This is the fixed half of a hand-folded rotor arm's hinge on a spray drone; x runs out along the arm.
- Body: a square tube, 36 mm inside, from x = -72 to -4. From above and below come M4 screws at x = -13 and -61, 13 mm off the axis, and on four arms in six also 5 mm dowels at x = -22, 12.5 mm off.
- Arm: two leaves, 25 mm over both, with rubber washers 26.8 mm over both that want 0.3 mm of squeeze each. They turn on M8 dog-point screws at x = 32, 9 mm to the folding side, and butt at x = 20 when open.
- Locking sleeve: square thread 50 x 4, freed within five turns; bore 47.6 mm beyond x = 25; an O-ring 46 x 2.5 seals its mouth within x = 0 to 6.

Two 5.5 mm leads and a thin pair run through the middle and bend with the arm. The rotor lifts with 216 N at x = 662. Wet, dusty; 1,800 a year.

Almost everything here is round about one axis, so I turn it from 6061-T6 bar and then mill the plug and the fork. Hard anodising protects the thread, which works in dust.

The leads decide the fork. A pin through it would cross their path, so each ear holds its own short pivot screw and the middle stays open. The ears stand 26.2 mm apart, which squeezes each washer by 0.3 mm. A 24 mm bore, opened to 26 mm at both ends, takes the leads.

The plug is 35.8 mm square. Its screw and dowel holes run down beside the bore and miss it. Dowels, where fitted, take the bending just behind the flange; elsewhere the plug's two ends bear in the tube. Neither needs the full width in the middle, so the plug is turned down to 32 mm there.

A 52 mm flange stops it against the tube. Beyond the thread, a 47.5 mm round guides the sleeve.

The model, in CadQuery:

```python
"""Hinge root. Square plug, flange, O-ring groove, lock thread, and two ears with a pivot screw each; nothing crosses the leads' way between them."""

import cadquery as cq

tap_drill = {3: 2.5, 4: 3.3, 8: 6.8}
tap_depth, drill_depth = 9.5, 11
plug_w, screw_row = 35.8, 13
dowel_d = 5
dowel_row = 12.5
dowel_depth = 8.5
dowel_drill = 4.8
dowel_press = 0.02
plug_l, plug_d, root_screws = 68, 48, (-13, -61)
root_dowel_x, waist_d, waist = -22, 32, (-55, -28)
flange_d, flange_t = 52, 4
oring_bore = 46
groove_l = 6
lock_d, lock_core, lock_pitch, lock_groove, lock_end = 50, 47.7, 4, 2.2, 19  # square thread 50 x 4
lock_start = 1
lock_turns = 5
pilot_d, root_bore, root_mouth = 47.5, 24, (26, 2)
fork_floor, fork_gap, ear_end, ear_h, ear_lead = 20, 26.2, 42, 38, 1
pivot_x = 32
pivot_y = 9
pivot_d = 8


def square_thread(body, inner_d, outer_d, start, turns):
    """Cuts a right-hand groove about the x axis; on +y it begins at x = start."""
    turn = (
        cq.Workplane("XZ")
        .moveTo(inner_d / 2, 0)
        .rect((outer_d - inner_d) / 2, lock_groove, centered=False)
        .sweep(cq.Wire.makeHelix(lock_pitch, lock_pitch, outer_d / 2), isFrenet=True)
        .val()
    )
    for k in range(turns):
        place = cq.Location(cq.Plane.named("YZ", (start + k * lock_pitch, 0, 0)))
        body = body.cut(cq.Workplane(obj=turn.moved(place)))
    return body


lock_chamfer = (lock_d - pilot_d) / 2  # at both ends of the thread, to below its root
start, (mouth_d, mouth_l) = -flange_t - plug_l, root_mouth

# profiles of (length, radius)
plug = [
    (start, plug_d / 2 - 1),
    (start + 1, plug_d / 2),
    (waist[0], plug_d / 2),
    (waist[0], waist_d / 2),
    (waist[1], waist_d / 2),
    (waist[1], plug_d / 2),
    (-flange_t, plug_d / 2),
]
head = [
    (-flange_t, flange_d / 2),
    (0, flange_d / 2),
    (0, oring_bore / 2 + 0.1),
    (groove_l, oring_bore / 2 + 0.1),
    (groove_l, pilot_d / 2),
    (groove_l + lock_chamfer, lock_d / 2),
    (lock_end - lock_chamfer, lock_d / 2),
    (lock_end, pilot_d / 2),
    (ear_end - 1, pilot_d / 2),
    (ear_end, pilot_d / 2 - 1),
]
bore = [
    (ear_end, mouth_d / 2),
    (fork_floor, mouth_d / 2),
    (fork_floor - mouth_l, root_bore / 2),
    (start + mouth_l, root_bore / 2),
    (start, mouth_d / 2),
]
root = cq.Workplane("XY").polyline(plug + head + bore).close().revolve(360, (0, 0, 0), (1, 0, 0))
root = square_thread(root, lock_core, lock_d + 1, lock_start, lock_turns)

# square plug
root = root.cut(
    cq.Workplane("YZ", origin=(-flange_t, 0, 0)).circle(flange_d).rect(plug_w, plug_w).extrude(-plug_l)
)

# ears, the gap between them and its lead-in
fork = cq.Workplane("YZ", origin=(fork_floor, 0, 0))
root = root.cut(fork.circle(flange_d).rect(flange_d, ear_h).extrude(ear_end - fork_floor))
root = root.cut(fork.rect(flange_d, fork_gap).extrude(ear_end - fork_floor))
lead_in = [
    (fork_gap / 2, ear_end - ear_lead),
    (fork_gap / 2 + ear_lead, ear_end),
    (-fork_gap / 2 - ear_lead, ear_end),
    (-fork_gap / 2, ear_end - ear_lead),
]
root = root.cut(cq.Workplane("ZX").polyline(lead_in).close().extrude(flange_d, both=True))
root = root.cut(
    cq.Workplane("XY", origin=(pivot_x, pivot_y, ear_h / 2)).circle(pivot_d / 2).extrude(-ear_h)
)

# dowel seats, reamed for a press fit; the drill goes a little deeper
seat_r = (dowel_d - dowel_press) / 2
seat = (
    cq.Workplane("XZ")
    .polyline([
        (0, 0),
        (seat_r, 0),
        (seat_r, -dowel_depth),
        (dowel_drill / 2, -dowel_depth),
        (dowel_drill / 2, -dowel_depth - 0.5),
        (0, -dowel_depth - 0.5 - 0.3 * dowel_drill),
    ])
    .close()
    .revolve(360, (0, 0, 0), (0, 1, 0))
)
for y in (-dowel_row, dowel_row):
    dowel = seat.translate((root_dowel_x, y, plug_w / 2))
    root = root.cut(dowel).cut(dowel.mirror("XY"))

# blind tapped holes in two rows along x, on the top and bottom face
root_taps = [(x, y) for x in root_screws for y in (-screw_row, screw_row)]
taps = (
    cq.Workplane("XY", origin=(0, 0, plug_w / 2))
    .pushPoints(root_taps)
    .circle(4 / 2)
    .extrude(-tap_depth)
    .pushPoints(root_taps)
    .circle(tap_drill[4] / 2)
    .extrude(-drill_depth)
)
root = root.cut(taps).cut(taps.mirror("XY"))

result = root
```
